- Glowing corner strip on the front left of a delivery robot's base. It spreads the light of separate white lamps behind it.
- Datum: x 0 and y 0 in the robot's middle, left and front negative; z 0 on the floor.
- Shell skin in plan: front at y −245 curved at 1,100, then a corner of radius 80 about x −127.8, y −157.
- Seat in the shell: z 157 to 181 at y −245, 3 deep. Its foot, head and inner end close in by 0.6° towards the back. Its inner end slants from x −81 at the foot to −97 at the head, with the upper corner rounded to 12. Its outer end slants from y −193 to −182.
- A ledge 2.5 wide runs round the seat's floor, for bonding.
- The face is flush with the skin, and trolleys and shoes brush against it.
- 10 to 35 °C, indoors; 3,000 a year.

Opal polycarbonate spreads the lamps' light and stands knocks at shoe height. The strip bends round a corner and has slanted ends, so it is moulded to shape.

It is 3 mm thick, which fills the seat and leaves the face flush. All round it is 0.3 smaller than the seat, so that it drops in and adhesive on the ledge can hold it.

The whole face is visible and lit from behind, so a gate mark there would show. The strip is therefore fed through its lower edge, at x −109, in a pocket 10 wide and 0.5 deep. The pocket opens to the back, and a 1 mm lip hides it from the front. What remains of the gate is milled off inside it and cannot hold the strip out of its seat.

The part in CadQuery (millimetres):

```python
"""Left light strip."""

import math
import cadquery as cq

WIDTH, DEPTH = 420, 490
CORNER, CROWN = 80, 1100  # radii in plan
WALL = 3
DRAFT = 0.6
SPLIT = 52  # y where the base's front and rear shells meet
FRONT_DECK = 222
STRIP = ((81, 157), (97, 181))  # inner end of a light strip: foot and head
STRIP_END = (-193, -182)
STRIP_PLAY, STRIP_GATE_X, GATE_POCKET, GATE_LIP = 0.3, 109, (10, 0.6), 1  # the gate's vestige lies in a pocket of the lower edge, behind a lip
CASTOR_H = 81
BOTTOM_T = 5
BOTTOM = CASTOR_H + BOTTOM_T  # upper face of the base's bottom plate


def slope(degrees):
    return math.tan(math.radians(degrees))


def crown_y(x, inset=0):
    """How far the crowned end lies from the middle, at x."""
    return DEPTH / 2 - CROWN + math.sqrt((CROWN - inset) ** 2 - x * x)


def corner_arc(inset):
    """Start, middle and end of the front left corner, from the crown to the flank."""
    lean = cq.Vector(math.cos(math.radians(DRAFT)), -math.sin(math.radians(DRAFT)))
    hub, x = cq.Vector(0, CROWN - DEPTH / 2), WIDTH / 2 - CORNER
    for _ in range(5):
        y = hub.y - math.sqrt((CROWN - CORNER) ** 2 - x * x)
        x = WIDTH / 2 - (SPLIT - y) * slope(DRAFT) - CORNER / lean.x
    centre = cq.Vector(x, hub.y - math.sqrt((CROWN - CORNER) ** 2 - x * x))
    out = (centre - hub).normalized()
    points = [centre + way * (CORNER - inset) for way in (out, (out + lean).normalized(), lean)]
    return [(-p.x, p.y) for p in points]


def base_layer(outer, inner):
    """A layer of the base's wall, between two insets, around the front left corner."""
    blend, middle, flank = corner_arc(outer)
    inner_blend, inner_middle, inner_flank = corner_arc(inner)
    x, inner_x = blend[0] / 2, inner_blend[0] / 2
    return (
        cq.Workplane("XY", origin=(0, 0, BOTTOM))
        .moveTo(0, -crown_y(0, outer))
        .threePointArc((x, -crown_y(x, outer)), blend)
        .threePointArc(middle, flank)
        .lineTo(*inner_flank)
        .threePointArc(inner_middle, inner_blend)
        .threePointArc((inner_x, -crown_y(inner_x, inner)), (0, -crown_y(0, inner)))
        .close()
        .extrude(FRONT_DECK - BOTTOM)
    )


# A band with a slanted, rounded inner end; it shrinks to the back by its draft
(x0, z0), (x1, z1) = STRIP
lean, far = (x1 - x0) / (z1 - z0), WIDTH / 2 + 20
foot = cq.Vector(-x0 - STRIP_PLAY * (1.2 + lean), -DEPTH / 2, z0 + STRIP_PLAY)
head = cq.Vector(-x1 - STRIP_PLAY * (1.2 - lean), -DEPTH / 2, z1 - STRIP_PLAY)
band_outline = cq.Wire.makePolygon(
    [foot, cq.Vector(-far, foot.y, foot.z), cq.Vector(-far, head.y, head.z), head],
    close=True,
)
for corner, radius in ((head, 12 - STRIP_PLAY), (foot, 1.5)):
    vertex = min(band_outline.Vertices(), key=lambda v: (v.Center() - corner).Length)
    band_outline = band_outline.fillet2D(radius, [vertex])
band = (
    cq.Workplane("ZX", origin=(0, -DEPTH / 2, 0))
    .add(band_outline)
    .toPending()
    .extrude(STRIP_END[1] + 12 + DEPTH / 2, taper=DRAFT)
)

# Slanted outer end
rake = (STRIP_END[1] - STRIP_END[0]) / (z1 - z0)
outer_end = (
    cq.Workplane("YZ")
    .polyline([
        (-DEPTH, z0 - 10),
        (STRIP_END[0] - 10 * rake - STRIP_PLAY, z0 - 10),
        (STRIP_END[1] + 10 * rake - STRIP_PLAY, z1 + 10),
        (-DEPTH, z1 + 10),
    ])
    .close()
    .extrude(WIDTH, both=True)
)

# Gate pocket in the lower edge, open to the back. Draft takes 0.12 off its depth.
wide, deep = GATE_POCKET
notch = (
    cq.Workplane("XZ", origin=(-STRIP_GATE_X, -crown_y(STRIP_GATE_X) + 2 * WALL, z0 + STRIP_PLAY))
    .rect(wide - 2 * 0.4, 2 * deep - 2 * 0.4)
    .offset2D(0.4)
    .extrude(3 * WALL, taper=DRAFT)
)
gate_pocket = notch.intersect(base_layer(GATE_LIP, 2 * WALL))

result = base_layer(0, WALL).intersect(band).intersect(outer_end).cut(gate_pocket)
```
